This arm joins a spray drone's hub to the folding hinge of one rotor; 600 are needed a year. Measured outward from the hub's centre, two plates 46 mm apart hold its root with M4 screws at 104, 133 and 162 mm above and at 104 and 162 mm below, all 16 mm either side of the middle. The screws enter two nut plates inside the root, each 70 x 41 x 6.35 mm. A rubber seal with a 53 x 45 mm bore and 5.5 mm corners stretches by 1 mm over the arm from 172 to 186 mm. The hinge's 40.05 mm bore clamps it from 392 to 432 mm, with an M3 pin screw from above at 420 mm. A 9 mm power lead and a signal lead run inside. The rotor, 925 mm out, lifts with up to 211 N. Pesticide and rinse water reach the surface.

The section must change from a 54 x 46 mm rectangle, which the plates and seal ask for, to a 40 mm round for the hinge. No stock tube does that, so the arm is investment-cast in A356 and painted.

It starts at 92 mm, keeps its root section to 200 mm, tapers to 350 mm and is round from there to 432 mm. The inside never widens outward, so the wax pattern's core can only leave through the root. Inside an even 1.8 mm wall it would be likely to stick: it would have no draft from 92 to 200 mm and from 350 to 432 mm, and the wax shrinks onto it. So the core narrows outward by 0.6° a side over both lengths, and by at least 0.7° between them. The wall starts at 1.8 mm, grows to 2.9 mm at 200 mm, returns to 1.8 mm at 350 mm and ends at 2.7 mm, round a 34.7 mm bore. This adds about 75 g to the arm. The centres of the core's corner radii stay where they are, so the root's flats keep their width. At 350 mm the moment is 211 N x 575 mm = 121 N m; over 1,974 mm³ that gives 61 N/mm². The deeper root sees more moment but less stress.

The bore at the round end, 36.4 mm at 350 mm and 34.7 mm at its narrowest, passes both leads easily. The root's flat inner faces are just over 41 mm wide, so the nut plates lie flat. They lean with the draft by 0.6°, or 0.07 mm across an M4 screw's 7 mm head, which the play in threads and holes takes up. The hinge seat is milled after casting, and the 4.5 mm screw holes and the 3.1 mm pin hole are drilled in a jig.

The part in CadQuery (millimetres):

```python
"""Inner arm."""

import math
import cadquery as cq

ROOT_W, ROOT_H, ROOT_R = 54, 46, 6
ROOT_START, TAPER_START, TAPER_END = 92, 200, 350
ROOT_WALL = 1.8
CORE_DRAFT = 0.6
SIDE_DRAFT = 1
ROOT_SCREW_X, ROOT_SCREW_Y = (104, 133, 162), 16
HINGE_R = 450
TUBE_D = 40
HINGE_SEAT = 18
PIN_HOLE = 3.1
PIN_X = 30
METRIC = {3: (0.5, 3.4), 4: (0.7, 4.5), 5: (0.8, 5.5), 6: (1, 6.6), 8: (1.25, 9), 10: (1, 11)}
BOTH = (1, -1)


def sin(a):
    return math.sin(math.radians(a))


def cos(a):
    return math.cos(math.radians(a))


def tan(a):
    return math.tan(math.radians(a))


def root_screws(rows=ROOT_SCREW_X):
    return [(x, s * ROOT_SCREW_Y) for x in rows for s in BOTH]


def arm_section(x, blend, wall=0.0):
    """The inner arm's outline at x, from the root's drafted rectangle (blend 0) to the tube's circle (blend 1)."""
    w, h, r, tube = ROOT_W / 2 - wall, ROOT_H / 2 - wall, ROOT_R - wall, TUBE_D / 2 - wall
    centre = cq.Vector(0, w - (h - r) * tan(SIDE_DRAFT) - r / cos(SIDE_DRAFT), h - r)
    corner = [centre + cq.Vector(0, cos(a), sin(a)) * r for a in (SIDE_DRAFT, 45, 90)]
    side = cq.Vector(0, w, 0)
    square = [side, (side + corner[0]) * 0.5, *corner, cq.Vector(0, 0, h)]
    quarter = [p * (1 - blend) + cq.Vector(0, cos(a), sin(a)) * (tube * blend) for p, a in zip(square, (0, 10, 20, 45, 70, 90))]
    half = quarter + [cq.Vector(0, -p.y, p.z) for p in quarter[-2::-1]]
    points = [p + cq.Vector(x, 0, 0) for p in half + [p * -1 for p in half[1:]]]
    triples = [points[k : k + 3] for k in range(0, 20, 2)]
    return cq.Wire.assembleEdges(
        [
            cq.Edge.makeLine(a, c) if (b - a).cross(c - a).Length < 1e-6 else cq.Edge.makeThreePointArc(a, b, c)
            for a, b, c in triples
        ]
    )


ARM_END = HINGE_R - HINGE_SEAT
TAPER = [(TAPER_START + (TAPER_END - TAPER_START) * k / 5, blend) for k, blend in enumerate((0, 0.13, 0.37, 0.65, 0.88, 1))]


def inner_arm_body():
    """The arm as a solid."""
    root = cq.Solid.extrudeLinear(arm_section(ROOT_START, 0), [], cq.Vector(TAPER_START - ROOT_START, 0, 0))
    taper = cq.Solid.makeLoft([arm_section(x, blend) for x, blend in TAPER])
    tube = cq.Solid.extrudeLinear(arm_section(TAPER_END, 1), [], cq.Vector(ARM_END - TAPER_END, 0, 0))
    return cq.Workplane(obj=root).union(cq.Workplane(obj=taper)).union(cq.Workplane(obj=tube))


def inner_arm_core(past=1):
    """Runs past both ends. It narrows outward all the way, so that it leaves the wax through the root."""
    lean = tan(CORE_DRAFT)
    rows = [(ROOT_START - past, 0, ROOT_WALL - past * lean)]  # place, blend, wall
    for x, blend in TAPER:  # here the wall keeps the core's roof and floor straight
        t = (x - TAPER_START) / (TAPER_END - TAPER_START)
        rows.append((x, blend, ROOT_WALL + (1 - t) * (TAPER_START - ROOT_START) * lean + (t - blend) * (ROOT_H - TUBE_D) / 2))
    rows.append((ARM_END + past, 1, ROOT_WALL + (ARM_END + past - TAPER_END) * lean))
    root, taper, tube = [
        cq.Workplane(obj=cq.Solid.makeLoft([arm_section(*row) for row in run], ruled))
        for run, ruled in ((rows[:2], True), (rows[1:-1], False), (rows[-2:], True))
    ]
    return root.union(taper).union(tube)


arm = inner_arm_body().cut(inner_arm_core())
for way, rows in ((1, ROOT_SCREW_X), (-1, ROOT_SCREW_X[::2])):
    arm = arm.cut(cq.Workplane("XY").pushPoints(root_screws(rows)).circle(METRIC[4][1] / 2).extrude(way * ROOT_H))
arm = arm.cut(cq.Workplane("XY").center(HINGE_R - PIN_X, 0).circle(PIN_HOLE / 2).extrude(TUBE_D))

result = arm
```
